This is the outside of a fused UK mains plug. It encloses a rigid, already wired insert and holds the cord. Datum: plug face z = 0, midway between the power pins, earth toward +y.

- Insert: 44.2 mm wide, y from -9.6 to 31.0, top at z = 18. Its sides lean in 25° above z = 11.5. Its floor lies at z = 1.5, with bare pads that must end flush at z = 0.
- Cord: 8.2 mm, PVC sheath, leaves toward -y at z = 11.5. It is pulled with 100 N and flexed in use.
- Power pins, 6.35 x 4.0 mm, at x = ±11.1: at least 9.5 mm from pin to the plug's outline.
- No wider than 55 mm; no more than 25 mm off the wall.
- Fingers must be able to pull it from a tight socket.
- Dry indoor use; 100,000 a year.

The body has to seal round the insert and hold the sheath, so I mould PVC over both; it fuses to a PVC sheath. The bond runs 23.4 mm from the insert to the guard's end: 100 / (π x 8.2 x 23.4) = 0.17 MPa.

The outline is 49 mm wide and leaves about 10 mm from the power pins to its edge. PVC is 1.5 mm thick on the face and 2.4 at the sides at cord height. The back crowns at 22 mm, inside the 25 allowed.

Finger grips about 2.7 mm deep undercut the rim of the back, in the space that the insert's leaning sides leave free. Two slides form them.

The guard is 21 mm long and thins from 15.5 to 14 mm. Two grooves, 1.3 deep, let it bend with the cord. Small cross holes are left by the pins that centre the cord in the mould.

The model, in FreeCAD:

```python
"""Plug body."""

from math import cos, radians, sin, sqrt, tan

import FreeCAD as App
import Part
from FreeCAD import Vector

DRAFT = 1
INSIDE_R = 0.6
CORD_D = 8.2
GUARD_L, GUARD_ROOT_D, GUARD_TIP_D = 21, 15.5, 14
GUARD_GROOVES, GUARD_GROOVE = (8, 16), 1.3
GUARD_HOLES, GUARD_HOLE_D = (4, 12), 1.8  # left by the pins that centre the cord
PLUG_HALF, PLUG_TAPER, PLUG_REAR, PLUG_FRONT, PLUG_BOW = 24.4, 4, -12, 31.8, 1.6
PLUG_REAR_R, PLUG_FRONT_R, PLUG_EDGE_R, PLUG_DRAFT = 10, 7, 2.4, 2
PLUG_CROWN = ((-14, 20.5), (4, 22), (35, 17.8))  # (y, z) along the back
CORD_Z = 11.5  # cord axis, mould parting and the seam between base and cap
SCOOP_X, SCOOP_Y, SCOOP_Z, SCOOP_R, SCOOP_SLOPE = 21, -3, 18.5, 45, 28
MARKS, MARK_DEPTH = (((-16, 22.5), 7), ((-12.5, 13), 5.5), ((-19.5, 7), 5)), 0.3
LABEL_AT, LABEL_SIZE = (0, -7.6), (14, 3.4)
PROBE_FIELD, PROBE_PITCH, PROBE_D = (22, 12), 10, 2  # on the back, where two probes hold the cap down in the mould
SKIN = 1.5
JACKET = 2.4
CAP_TOP = 18
CAP_SLOPE = 25
FACE_PADS = ((-16.6, 18.4, -4.2, 4.8), (-7.4, 18.4, -4.2, 18.2), (-4.5, 4.5, 17, 28.8), (0, 18.4, 17, 28.2))  # x0, x1, y0, y1
FUSE_AT = (5.5, 10.9)
CHAMBER_L = 26.6
CHAMBER_W = 9.4
LEDGE = 0.8
LID_L, LID_W = CHAMBER_L + 2 * LEDGE, CHAMBER_W + 2 * LEDGE
LID_RIM = 0.9  # shuts the melt out of the chamber; the bare field is 2 longer at each end of the fuse


def rounded_face(points, radius):
    """A polygon with its first corner rounded."""
    corner = points[0]
    u = (points[-1] - corner).normalize()
    v = (points[1] - corner).normalize()
    half = u.getAngle(v) / 2
    start = corner + u * (radius / tan(half))
    end = corner + v * (radius / tan(half))
    middle = corner + (u + v).normalize() * (radius / sin(half) - radius)
    arc = Part.Arc(start, middle, end).toShape()
    return Part.Face(Part.Wire([arc, Part.makePolygon([end] + points[1:] + [start])]))


def slot(x, y, z, length, width, height):
    """An upright slot, centred on x, y and standing on z."""
    r = width / 2
    x0, x1 = x - length / 2 + r, x + length / 2 - r
    a, b = Vector(x0, y - r, z), Vector(x1, y - r, z)
    c, d = Vector(x1, y + r, z), Vector(x0, y + r, z)
    curves = [
        Part.LineSegment(a, b),
        Part.Arc(b, Vector(x1 + r, y, z), c),
        Part.LineSegment(c, d),
        Part.Arc(d, Vector(x0 - r, y, z), a),
    ]
    return Part.Face(Part.Wire([curve.toShape() for curve in curves])).extrude(Vector(0, 0, height))


def cord_guard():
    """A grooved guard along +y from the origin."""
    half = rounded_face(
        [
            Vector(GUARD_TIP_D / 2, GUARD_L - 0.1, 0),
            Vector(0, GUARD_L, 0),
            Vector(0, -1, 0),
            Vector(GUARD_ROOT_D / 2, -1, 0),
        ],
        1.2,
    )
    wide = (GUARD_GROOVE + 0.4) / 2
    narrow = wide - 2 * GUARD_GROOVE / tan(radians(80))
    for y in GUARD_GROOVES:
        x = GUARD_ROOT_D / 2 - (GUARD_ROOT_D - GUARD_TIP_D) / 2 * y / GUARD_L
        groove = Part.makePolygon([
            Vector(x + GUARD_GROOVE, y - wide, 0),
            Vector(x + GUARD_GROOVE, y + wide, 0),
            Vector(x - GUARD_GROOVE, y + narrow, 0),
            Vector(x - GUARD_GROOVE, y - narrow, 0),
            Vector(x + GUARD_GROOVE, y - wide, 0),
        ])
        half = half.cut(Part.Face(groove))
    guard = half.Faces[0].revolve(Vector(0, 0, 0), Vector(0, 1, 0), 360)
    for y in GUARD_HOLES:
        guard = guard.cut(Part.makeCylinder(GUARD_HOLE_D / 2, GUARD_ROOT_D, Vector(0, y, -GUARD_ROOT_D / 2)))
    return guard


def cord_end():
    """The cord's sheath where it lies in a moulding."""
    return Part.makeCylinder(CORD_D / 2, 2 * GUARD_L - PLUG_REAR, Vector(0, 0, CORD_Z), Vector(0, -1, 0))


def plug_outline(inset, z):
    """The plug's widest section, drawn in by inset, at height z."""
    slope = radians(PLUG_TAPER)
    side, along = Vector(cos(slope), sin(slope), 0), Vector(-sin(slope), cos(slope), 0)
    front = PLUG_HALF - PLUG_FRONT * tan(slope)
    bow_r = (front**2 + PLUG_BOW**2) / (2 * PLUG_BOW)
    bow_centre = Vector(0, PLUG_FRONT + PLUG_BOW - bow_r, z)

    # centres of the corners on the right
    rear_y = PLUG_REAR + PLUG_REAR_R
    rear_centre = Vector(PLUG_HALF - rear_y * tan(slope) - PLUG_REAR_R / cos(slope), rear_y, z)
    reach = PLUG_HALF * cos(slope) - PLUG_FRONT_R - bow_centre.y * sin(slope)
    front_centre = bow_centre + side * reach + along * sqrt((bow_r - PLUG_FRONT_R) ** 2 - reach**2)

    back = Vector(0, -1, 0)
    ahead = (front_centre - bow_centre).normalize()
    rear_r, front_r = PLUG_REAR_R - inset, PLUG_FRONT_R - inset
    right = [
        rear_centre + back * rear_r,
        rear_centre + (back + side).normalize() * rear_r,
        rear_centre + side * rear_r,
        front_centre + side * front_r,
        front_centre + (side + ahead).normalize() * front_r,
        front_centre + ahead * front_r,
    ]
    left = [Vector(-p.x, p.y, p.z) for p in reversed(right)]
    curves = [
        Part.Arc(*right[:3]),
        Part.LineSegment(right[2], right[3]),
        Part.Arc(*right[3:]),
        Part.Arc(right[5], Vector(0, PLUG_FRONT + PLUG_BOW - inset, z), left[0]),
        Part.Arc(*left[:3]),
        Part.LineSegment(left[2], left[3]),
        Part.Arc(*left[3:]),
        Part.LineSegment(left[5], right[0]),
    ]
    return Part.Wire([curve.toShape() for curve in curves])


def plug_block(inset, height, taper):
    """A block that narrows from the height of the cord, up or down."""
    end_inset = inset + abs(height) * tan(radians(taper))
    return Part.makeLoft([plug_outline(inset, CORD_Z), plug_outline(end_inset, CORD_Z + height)], True, True)


def fillet_top(shape, radius):
    top = max(shape.Faces, key=lambda face: face.CenterOfMass.z)
    return shape.makeFillet(radius, top.Edges)


def face_pad(x, y, length, width):
    pad = Part.makeBox(length, width, SKIN, Vector(x - length / 2, y - width / 2, 0))
    return pad.makeFillet(1, [edge for edge in pad.Edges if edge.BoundBox.ZLength > SKIN / 2])


def base_outside():
    """The tray with the pads that come through the plug's face, and the closed rim round the fuse's lid."""
    base = plug_block(JACKET, SKIN - CORD_Z, DRAFT)
    for x0, x1, y0, y1 in FACE_PADS:
        base = base.fuse(face_pad((x0 + x1) / 2, (y0 + y1) / 2, x1 - x0, y1 - y0))
    base = base.fuse(face_pad(*FUSE_AT, LID_L + 2 * LID_RIM, LID_W + 2 * LID_RIM))
    return base.removeSplitter()


def cap_form():
    return fillet_top(plug_block(JACKET, CAP_TOP - CORD_Z, CAP_SLOPE), INSIDE_R)


def plug_form():
    """The outside of the plug."""
    rear, top, front = (Vector(-2 * PLUG_HALF, y, z) for y, z in PLUG_CROWN)
    back = Part.Arc(rear, top, front).toShape()
    sides = Part.makePolygon([front, Vector(front.x, front.y, 0), Vector(rear.x, rear.y, 0), rear])
    crown = Part.Face(Part.Wire([back, sides])).extrude(Vector(4 * PLUG_HALF, 0, 0))

    upper = fillet_top(plug_block(0, 2 * CORD_Z, PLUG_DRAFT).common(crown), PLUG_EDGE_R)
    lower = plug_block(0, -CORD_Z, PLUG_DRAFT)
    bottom = min(lower.Faces, key=lambda face: face.CenterOfMass.z)
    plug = upper.fuse(lower.makeFillet(0.8, bottom.Edges))

    # finger grips under the rim of the back
    section = rounded_face(
        [
            Vector(0, SCOOP_R, SCOOP_Z),
            Vector(0, 0, SCOOP_Z + 4),
            Vector(0, 0, 0),
            Vector(0, SCOOP_R - SCOOP_Z * tan(radians(SCOOP_SLOPE)), 0),
        ],
        0.8,
    )
    scoop = section.revolve(Vector(0, 0, 0), Vector(0, 0, 1), 360)
    for x in (SCOOP_X + SCOOP_R, -SCOOP_X - SCOOP_R):
        plug = plug.cut(scoop.translated(Vector(x, SCOOP_Y, 0)))

    for (x, y), d in MARKS:
        plug = plug.cut(Part.makeCylinder(d / 2, MARK_DEPTH, Vector(x, y, 0)))
    plug = plug.cut(slot(*LABEL_AT, 0, *LABEL_SIZE, MARK_DEPTH))

    probe_y, crown_z = PLUG_CROWN[1]
    plug = plug.cut(slot(0, probe_y, crown_z - 2 * MARK_DEPTH, *PROBE_FIELD, 1))
    for x in (-PROBE_PITCH / 2, PROBE_PITCH / 2):
        plug = plug.cut(Part.makeCone(PROBE_D / 2, PROBE_D / 2 + 0.1, 5, Vector(x, probe_y, CAP_TOP)))

    guard = cord_guard()
    guard.rotate(Vector(0, 0, 0), Vector(0, 0, 1), 180)
    guard.translate(Vector(0, PLUG_REAR, CORD_Z))
    return plug.fuse(guard)


def make_plug_body():
    return plug_form().cut(base_outside()).cut(cap_form()).cut(cord_end()).removeSplitter()


result = make_plug_body()
Part.show(result)
```
